This is the front frame of a welded vacuum chamber, on which the door seals. Datum: chamber axis and the frame's front face; x to the right.

- Behind: four walls of 316 plate, 200 x 200 inside, 220 wide and 212 high outside, to be joined vacuum-tight.
- In front: a flat door with an 8 mm silicone cord on a square of 222. Vacuum presses it on with 5 kN.
- Two pot magnets, 20 x 6, at x 130, 81 above and below the axis, held by M4 screws and 0.3 below the face. A door sensor, M12 x 1, at x 131 on the axis.
- Hinge: four M5 screws enter the left edge, at x -133, by 8.5, 7.5 behind the front, at heights of ±65 and ±87.
- Cabinet opening: x -134 to 144, height ±134, corners R16; on the left, within a height of ±106, it runs on to x -161 for the hinge.

Oxygen plasma reaches it. 200 a year.

Plasma and the weld to 316 walls settle the material: 316 plate, 15 thick. It is cut with stock all round, bevelled for its seam, welded, and only then milled to size, because welding would warp a finished sealing face.

The outline is 276 x 266, wider on the right, where magnets and sensor need room. The cord's outer edge runs at 115 and the magnet pockets begin at 119.5, so the seal has an unbroken land. Magnet and sensor holes go right through, but they lie outside the walls and can't leak into the chamber.

The vacuum seam is on the inside. A bevel round the rear of the mouth, 3 wide and 5.2 long, holds the bead, so the mouth can be milled flush without cutting the weld away from the front.

The M5 holes in the left edge end about 12 in, at x -121, clear of the seal. The mouth's corners are R3.5 and the front edges are chamfered by 1.

The model, in CadQuery:

```python
"""Chamber flange."""

from math import radians, tan
import cadquery as cq

EDGE_BREAK = 0.3  # chamfer on the mouths of the magnet pockets and the sensor hole
CH_SIZE = 200
FLANGE_W = 276
FLANGE_H = 266
FLANGE_T = 15
FLANGE_R = 15
FLANGE_CHAMFER = 1
MOUTH_R = 3.5  # the cutter's corner
FLANGE_LEFT = -FLANGE_H / 2
FLANGE_RIGHT = FLANGE_LEFT + FLANGE_W
GROOVE_DEEP, GROOVE_ANGLE = 3, 60  # the front vacuum seam fills a groove behind the mouth, below the faces that are milled after welding
MAGNET_D = 20
MAGNET_SUNK = 0.3
MAGNET_X = 130
MAGNET_Y = 81
MAGNET_T = 6
MAGNET_POCKET = (MAGNET_D + 0.3, MAGNET_T + MAGNET_SUNK)
SENSOR_X, SENSOR_D = 131, 12  # M12 x 1
HINGE_Z = 76
FORK_SCREW_Z = 11
FORK_SCREW_REACH = 8.5
PITCH = {3: 0.5, 4: 0.7, 5: 0.8, 6: 1}


def tapped(d, reach):
    """Tap drill, and the depths of thread and hole, for a screw that reaches so far in: the thread runs on past the tip, and the drill past the thread."""
    return round(d - PITCH[d], 1), round(reach + 1.7 * PITCH[d], 1), round(reach + 3.4 * PITCH[d], 1)


def tap(d, reach):
    """A tapped hole that ends in the drill's point, from the origin along x."""
    core, thread, drilled = tapped(d, reach)
    return (
        cq.Workplane("XY")
        .polyline([
            (0, 0),
            (0, d / 2),
            (thread, d / 2),
            (thread, core / 2),
            (drilled, core / 2),
            (drilled + core / 2 * tan(radians(20)), 0),
        ])
        .close()
        .revolve(360, (0, 0), (1, 0))
    )


def rounded_rect(width, height, radius):
    return cq.Sketch().rect(width, height).vertices().fillet(radius)


MAGNETS = [(MAGNET_X, -MAGNET_Y), (MAGNET_X, MAGNET_Y)]
FORK_SCREWS_Z = [hinge + side * FORK_SCREW_Z for hinge in (-HINGE_Z, HINGE_Z) for side in (-1, 1)]

top = cq.Workplane("XY")
back = cq.Workplane("XY", origin=(0, 0, -FLANGE_T))

part = (
    cq.Workplane("XY", origin=((FLANGE_LEFT + FLANGE_RIGHT) / 2, 0, 0))
    .placeSketch(rounded_rect(FLANGE_W, FLANGE_H, FLANGE_R))
    .extrude(-FLANGE_T)
    .copyWorkplane(top)
    .placeSketch(rounded_rect(CH_SIZE, CH_SIZE, MOUTH_R))
    .cutBlind(-FLANGE_T)
    .faces(">Z").edges().chamfer(FLANGE_CHAMFER)
)

# the weld groove is drawn without its bead
part = (
    part.copyWorkplane(back)
    .placeSketch(rounded_rect(CH_SIZE + 2 * GROOVE_DEEP, CH_SIZE + 2 * GROOVE_DEEP, MOUTH_R + GROOVE_DEEP))
    .cutBlind(2 * GROOVE_DEEP, taper=90 - GROOVE_ANGLE)
)

part = (
    part.copyWorkplane(top)
    .pushPoints(MAGNETS)
    .cboreHole(4, *MAGNET_POCKET)  # M4
    .copyWorkplane(top)
    .pushPoints([(SENSOR_X, 0)])
    .hole(SENSOR_D)
    .faces(">Z").edges("%CIRCLE").filter(lambda e: e.IsClosed())
    .chamfer(EDGE_BREAK)
)

fork_screw = tap(5, FORK_SCREW_REACH)
for z in FORK_SCREWS_Z:
    part = part.cut(fork_screw.translate((FLANGE_LEFT, z, -FLANGE_T / 2)))

result = part
```
